Two ball bearings, 10 x 22 x 6 mm, sit on a 10 mm steel shaft with their centres 38 mm apart, and a lock nut clamps their inner rings. Something must carry that clamping force from one inner ring to the other. The inner rings are 13.8 mm across at their faces, and the shields begin just outside. The shaft turns at up to 60 rpm. A carbon-fibre earthing brush in the housing, its tuft cut to length, rubs on this piece 17 mm above its lower end, so it must conduct and must not corrode. Make 300 a year.

The length follows from the bearings: 38 - 6 = 32 mm. What remains to choose is the section and a surface for the brush. Aluminium would grow an insulating oxide under the fibres, and plain steel could rust, so I use 303 stainless, which also turns easily.

The outside is 13 mm. That bears on most of the inner ring's face yet stays 0.4 mm inside its edge all round, clear of the shields. The bore is 10.1 mm: it slides over the ground shaft without locating on it, because the bearings do that.

The sleeve is turned and drilled from bar. The two end faces matter most, since a sleeve out of parallel would tilt the rings when the nut is tightened. The edges at one end have 0.3 mm chamfers. The running surface is left plain, with no groove or hole to wear the fibres.

The model, in CadQuery:

```python
"""Bearing spacer."""

import cadquery as cq

SPINDLE_BEARING, BEARING_SPAN = (10, 22, 6), 38  # 6900
SPACER_D, SPACER_BORE, SPACER_L = 13, 10.1, BEARING_SPAN - SPINDLE_BEARING[2]
d = SPACER_D
bore = SPACER_BORE
length = SPACER_L

tube = (
    cq.Workplane("XY")
    .circle(d / 2)
    .circle(bore / 2)
    .extrude(length)
    .faces(">Z")
    .edges()
    .chamfer(0.3)
)

result = tube
```
